- Outer half of a toy robot's left thigh, which swings ±14° at hip and knee.
- Datum, mm: hip axis at y 0, z 0; x outward from the seam with the inner half; y back.
- Inner half: a 5 diameter spigot with a screw hole at (y −8, z −16); a screw well facing this half at (−7.9, −76.9).
- Hip trunnion: tip 6.2 diameter, from a 7.4 diameter shoulder at x 15.85 to its end at x 19.15 under an 8 diameter screw flange.
- Knee pin 4 diameter at (0, −72). A second pin of 4 diameter, 15 behind it, swings ±14° about it; it carries a link, hidden in the thigh and reaching x 12.35, that keeps the foot upright. The shin's face stands at x 14.65, on a round ear of radius 11.5 about the knee pin that reaches x 27.5, and on a post of 8 diameter about the second pin that reaches x 23. The foot's wheels bear 8 ahead of the knee pin.
- Foot motor's lead: two 1.1 diameter wires, which enter at the thigh's lower end, on the seam at y 6.
- A cover clips over the hip with two hooks, 5 wide and 10.5 long, with their outer faces at (−14, −6.5) and (11, −16); barbs 0.65, catching 8 in from the cover's seat, the front one facing forward, the rear one back.
- Up to 12 N on one leg, plus falls. 50,000 a year.

Two bearings set the layout. At the hip, a 10 mm boss gives the trunnion's tip a 6.35 mm bore, 3 mm long. It ends in a flat at x 19, so the screw's flange holds the thigh on and clears it by 0.15 mm.

At the knee, a boss carries a 4.08 mm bore 6.5 mm long. The wheels bear 8 mm ahead of the knee pin and the link pulls 15 mm behind it, so 12 N on the wheels puts 12 × (15 + 8) / 15 = 18.4 N on the pin. Even with all of that on this half, the pressure is 18.4 / (4 × 6.5) = 0.7 MPa, low enough for steel to run directly in ABS. The knee's face stands at x 14.5, which is 0.15 mm off the shin.

The second pin moves in a curved slot, 4.3 mm wide and reaching ±16°, so it never acts as a stop here.

Two open pockets behind the hip's flat guide the cover's hooks, and the barbs catch on their inner ends at x 11. The piece is injection moulded with 2 mm walls, and bores, slot and pockets all lie along x, the mould's pull.

The part in FreeCAD (millimetres):

```python
"""Left thigh outer."""

import math
import FreeCAD as App
import Part
from FreeCAD import Vector

wall = 2
draft, pin_draft, end_draft = 1, 0.6, 2
gap = 0.15  # a side, between mouldings that fit or run; the hip bore has it on the diameter
thigh_length = 72
link_offset = 15  # the hidden leg link stands this far behind hip and knee
stride = 14
pilot_d = 2.05
clear_d = 2.9
boss_d, spigot_d, spigot_length = 5.8, 5, 1.2
well_d, well_bore, well_floor = 8.6, 5.8, 3


def spot(axis, at, height):
    a, b = at[:2]
    return Vector(*{"x": (height, a, b), "y": (a, height, b), "z": (a, b, height)}[axis])


def lean(length, degrees=draft):
    return abs(length) * math.tan(math.radians(degrees))


def polar(radius, degrees, centre=(0, 0)):
    return centre[0] + radius * math.cos(math.radians(degrees)), centre[1] + radius * math.sin(math.radians(degrees))


def rect(a0, a1, b0, b1, r=0):
    return [(a0, b0, r), (a1, b0, r), (a1, b1, r), (a0, b1, r)]


def inset(corners, by, least=0.6):
    """The outline with each side moved inward; least is the smallest radius left on a round corner."""
    pts = [Vector(*p[:2]) for p in corners]
    turn = math.copysign(1, sum(p.cross(q).z for p, q in zip(pts, pts[1:] + pts[:1])))
    out = []
    for k, p in enumerate(pts):
        m, n = [Vector(0, 0, turn).cross(d).normalize() for d in (p - pts[k - 1], pts[(k + 1) % len(pts)] - p)]
        q, r = p + (m + n) * (by / (1 + m.dot(n))), (*corners[k], 0)[2]
        out.append((q.x, q.y, r and max(r - by * math.copysign(1, turn * m.cross(n).z), least)))
    return out


def outline(axis, corners, height):
    """A closed wire through corners (a, b) or (a, b, radius)."""
    pts, bends = [Vector(*p[:2]) for p in corners], []
    for k, p in enumerate(pts):
        r = (*corners[k], 0)[2]
        bend = [p]
        if r:
            u, v = (pts[k - 1] - p).normalize(), (pts[(k + 1) % len(pts)] - p).normalize()
            half = u.getAngle(v) / 2
            bend = [p + u * (r / math.tan(half)), p + (u + v).normalize() * (r / math.sin(half) - r), p + v * (r / math.tan(half))]
        bends.append([spot(axis, (q.x, q.y), height) for q in bend])
    edges = []
    for bend, after in zip(bends, bends[1:] + bends[:1]):
        if len(bend) == 3:
            edges.append(Part.Arc(*bend).toShape())
        if (after[0] - bend[-1]).Length > 1e-6:
            edges.append(Part.LineSegment(bend[-1], after[0]).toShape())
    return Part.Wire(edges)


def slab(axis, corners, root, tip, taper=draft):
    """An outline at height root, extruded to tip and narrowing on the way."""
    base = outline(axis, corners, root)
    if not taper:
        return Part.Face(base).extrude(spot(axis, (0, 0), tip - root))
    end = outline(axis, inset(corners, lean(tip - root, taper), 0), tip)
    return Part.makeLoft([base, end], True, True)


def peg(axis, at, d, root, tip, taper=pin_draft):
    """A boss, pin or hole of diameter d at its tip, wider toward its root."""
    return Part.makeCone(d / 2 + lean(tip - root, taper), d / 2, abs(tip - root), spot(axis, at, root), spot(axis, (0, 0), tip - root))


def even(rows, count):
    """Rows of numbers at even steps of the first, on curves that pass through the given ones and never overshoot."""
    steps = [b[0] - a[0] for a, b in zip(rows, rows[1:])]
    rates = [[(v - u) / h for u, v in zip(a, b)] for a, b, h in zip(rows, rows[1:], steps)]
    slopes = [rates[0], *([2 * p * q / (p + q) if p * q > 0 else 0 for p, q in zip(a, b)] for a, b in zip(rates, rates[1:])), rates[-1]]
    out = []
    for i in range(count):
        s, k = i * sum(steps) / (count - 1), 0
        while k < len(steps) - 1 and s > steps[k]:
            s, k = s - steps[k], k + 1
        t, h = s / steps[k], steps[k]
        out.append([(1 + 2 * t) * (1 - t) ** 2 * a + t * (1 - t) ** 2 * h * p + t * t * (3 - 2 * t) * b + t * t * (t - 1) * h * q for a, b, p, q in zip(rows[k], rows[k + 1], slopes[k], slopes[k + 1])])
    return out


def lofted(sections, creases, ruled):
    """Lofts sections (station, tilt, points). The points (across, up from the seam) guide a curve that has corners at "creases".
    tilt slopes a section for draft."""
    wires = []
    for station, tilt, points in sections:
        pts = [Vector(v, u, station + v * math.tan(math.radians(tilt))) for u, v in points]
        cuts, edges = [0, *creases, len(pts) - 1], []
        for run in [pts[a:b + 1] for a, b in zip(cuts, cuts[1:])]:
            if len(run) == 2:
                edges.append(Part.LineSegment(*run).toShape())
            else:
                curve = Part.BSplineCurve()
                curve.buildFromPolesMultsKnots(run, [3] + [1] * (len(run) - 3) + [3], [float(k) for k in range(len(run) - 1)], False, 2)
                edges.append(curve.toShape())
        wires.append(Part.Wire([*edges, Part.LineSegment(pts[-1], pts[0]).toShape()]))
    return Part.makeLoft(wires, True, ruled, False, 8)


def hull(rows, t, creases=(), smooth=0):
    """Half a body through rows (station, points), set in by the thickness t all round. smooth: the number of sections of a flowing loft."""
    flat = [[w, *(c for p in points for c in p)] for w, points in rows]
    flat = even(flat, smooth) if smooth else flat
    for k, near in ((0, 1), (-1, -2)):
        share = t / abs(flat[near][0] - flat[k][0])
        flat[k] = [a + (b - a) * share for a, b in zip(flat[k], flat[near])]
    rows = [(r[0], [Vector(u, v) for u, v in zip(r[1::2], r[2::2])]) for r in flat]
    sections = []
    for k, (w, pts) in enumerate(rows):
        turn, sides = math.copysign(1, pts[0].x - pts[-1].x), []
        for j in range(len(pts) - 1):
            n = Vector(0, 0, turn).cross(pts[j + 1] - pts[j]).normalize()
            slopes = [n.dot(q[j] + q[j + 1] - pts[j] - pts[j + 1]) / (2 * (x - w)) for x, q in rows[max(k - 1, 0):k + 2] if x != w]
            sides.append((n, t * sum(math.hypot(1, s) for s in slopes) / len(slopes)))
        seam, points = (Vector(0, 1), -abs(t) / 2), []
        for p, (m, a), (n, b) in zip(pts, [seam, *sides], [*sides, seam]):
            cross = m.cross(n).z
            if abs(cross) > 0.5:
                q = p + Vector((a * n.y - b * m.y) / cross, (b * m.x - a * n.x) / cross)
            else:
                q = p + (m * a + n * b) * (1 / (1 + m.dot(n)))
            points.append((q.x, q.y))
        sections.append((w, end_draft * ((k == 0) - (k == len(rows) - 1)), points))
    return lofted(sections, creases, not smooth)


def oval(u0, u1, high, full, below=0):
    """Guide points of half an oval; full is 0.42 for an ellipse and more for a squarer one."""
    mid, half, slope = (u0 + u1) / 2, (u1 - u0) / 2, lean(full * high, end_draft)
    return [(u1, -below), (u1 - slope, full * high), (mid + full * half, high), (mid - full * half, high), (u0 + slope, full * high), (u0, -below)]


def rod(axis, at, d, start, end):
    return Part.makeCylinder(d / 2, abs(end - start), spot(axis, at, start), spot(axis, (0, 0), end - start))


def arc_slot(axis, centre, radius, start, end, width, low, high):
    """A slot along an arc, with round ends about the angles start and end."""
    def at(r, a, about=centre):
        return spot(axis, polar(r, a, about), low)

    mid, r = (start + end) / 2, width / 2
    arcs = [(at(radius + r, start), at(radius + r, mid), at(radius + r, end)), (at(radius + r, end), at(r, end + 90, polar(radius, end, centre)), at(radius - r, end)),
            (at(radius - r, end), at(radius - r, mid), at(radius - r, start)), (at(radius - r, start), at(r, start - 90, polar(radius, start, centre)), at(radius + r, start))]
    return Part.Face(Part.Wire([Part.Arc(*a).toShape() for a in arcs])).extrude(spot(axis, (0, 0), high - low))


def bosses(axis, places, tip=-2, d=boss_d):
    return [peg(axis, p, d, 50, tip) for p in places]


def spigots(axis, places, d=spigot_d):
    return [rod(axis, p, d, 2, -spigot_length) for p in places]


def pilot(axis, at, mouth, floor):
    """A drafted hole for a screw; it has its nominal size 5 mm in."""
    return peg(axis, at, pilot_d - 2 * lean(abs(floor - mouth) - 5, pin_draft), mouth, floor)


def pilots(axis, places, mouth=-2):
    return [pilot(axis, p, mouth, p[2]) for p in places]


def wells(axis, places):
    socket, bore = spigot_d / 2 + gap, well_bore / 2
    out = []
    for p in places:
        out.append(rod(axis, p, 2 * socket, -2, spigot_length))
        out.append(rod(axis, p, clear_d, -2, 50))
        out.append(Part.makeCone(bore, bore + lean(50, pin_draft), 50 - well_floor, spot(axis, p, well_floor), spot(axis, (0, 0), 1)))
    return out


thigh_rows = [(-69, -29.5, 23), (-54, -29, 23.3), (-40, -29, 23.8), (-28, -28.5, 24.5), (-16, -27, 24.5), (-5, -24.5, 24.2), (3, -21, 23.8)]
thigh_widths = [(15.5, 24), (13, 22), (15, 23), (20, 26), (20, 25), (18, 23), (17, 22)]
thigh_cheek = [(19, -25), (30, -26.5)]  # the flat for the hip cover: half width, z
thigh_pad_rows = [(-67, 32, 6.5), (-42, 33, 11), (-41, 33.6, 11.7), (-36, 33.6, 12)]  # z, depth, half width
hip_hump = [(-20, -11), (-20, -4), (-11.5, 12, 9), (22.3, 12, 8), (22.6, -4), (22.6, -11)]
thigh_side_pad = [(-9, -27, 4), (-26, -45, 22), (-13, -62, 4), (15, -62, 5), (19, -27, 5)]
knee_half = 14.5
knee_block = [(-13, -58), (-16.8, -thigh_length - 2.5), (-14.8, -thigh_length - 13, 2), (21.4, -thigh_length - 13, 7), (21.4, -58)]
knee_room = [(-12.2, -80), (-12.2, -59.8, 12), (7, -59.8, 8), (13, -63.8), (30, -63.8), (30, -80)]
thigh_screws = {1: [(-8, -16, 13.5)], -1: [(-7.9, -76.9, 12.3)]}  # by the half that has the well
hip_hooks = [(-14, -6.5), (11, -16)]
hook_length = 8
hook_half = 2.5
trunnion_tip_d = 6.2
knee_pin_d = 4
pivot_play = 0.08
knee_wire_y = 6


def thigh_form(t):
    rows = [(z, [(f, 0), (f + 0.4, e / 2), (f + 2.4, e - 0.6), (f + 4, e), (f + 8, w), (b - 8, w), (b - 0.6, w - 7), (b, 0)]) for (z, f, b), (e, w) in zip(thigh_rows, thigh_widths)]
    (flat, z0), (out, z1) = thigh_cheek
    room = inset(knee_room, -t - lean(15))
    room[3] = (*room[3][:2], 0.01)  # the inner corner opens into a cone along the draft
    form = hull(rows, t, (2, 3), smooth=14)
    form = form.fuse(slab("x", inset(hip_hump, t), -t / 2, 24, 11))
    form = form.fuse(slab("x", inset(thigh_side_pad, t), 12, 23.8 - t, 10))
    form = form.fuse(hull([(z, oval(-y, -10, x, 0.62)) for z, y, x in thigh_pad_rows], t))
    form = form.cut(slab("y", inset([(flat, 30), (flat, z0), (out, z1), (40, z1), (40, 30)], -t), -40, 40, 0))
    form = form.cut(slab("x", room, 30, knee_half - t))
    form = form.fuse(slab("x", inset(knee_block, t), -t / 2, knee_half - t))
    return form.removeSplitter()


def knee_wire_notch():
    return rod("z", (0, knee_wire_y), 5, -thigh_length - 9, -thigh_length - 15)


def link_slot(centre, d, low, high, spare=2):
    return arc_slot("x", centre, link_offset, -stride - spare, stride + spare, d + 2 * gap, low, high)


def thigh_half(standing):
    knee, low, high = (0, -thigh_length), 7, 16
    standing = [*standing, *bosses("x", thigh_screws[1], d=well_d), *bosses("x", thigh_screws[-1]), peg("x", knee, 7, knee_half, 8)]
    half = thigh_form(0).cut(thigh_form(wall).cut(standing))
    half = half.fuse(spigots("x", thigh_screws[-1])).removeSplitter()
    half = half.cut([*wells("x", thigh_screws[1]), *pilots("x", thigh_screws[-1])])
    return half.cut([knee_wire_notch(), rod("x", knee, knee_pin_d + pivot_play, low, high), link_slot(knee, knee_pin_d, low, high)])


def hook_section(place, behind, ahead, wide=0):
    """A rectangle about a hook's outer face; the front hook looks forward and the rear one back."""
    y, z = place
    way = math.copysign(1, y)
    return rect(y - way * behind, y + way * ahead, z - hook_half - wide, z + hook_half + wide)


flat = thigh_cheek[0][0]
part = thigh_half(bosses("x", [(0, 0)], flat - 3, 10) + [slab("x", hook_section(p, 3.9, 1.7, 1.7), flat + 1, flat - hook_length) for p in hip_hooks])
part = part.cut(rod("x", (0, 0), trunnion_tip_d + gap, flat - 4, flat + 1))
part = part.cut([slab("x", hook_section(p, 2.3, 0.1, 0.2), flat - hook_length - 1, flat - wall, pin_draft) for p in hip_hooks])
part = part.cut([slab("x", hook_section(p, 2.2, 0.02, 0.12), flat - wall - 0.1, flat + 1, 0) for p in hip_hooks])

result = part.removeSplitter()
Part.show(result)
```
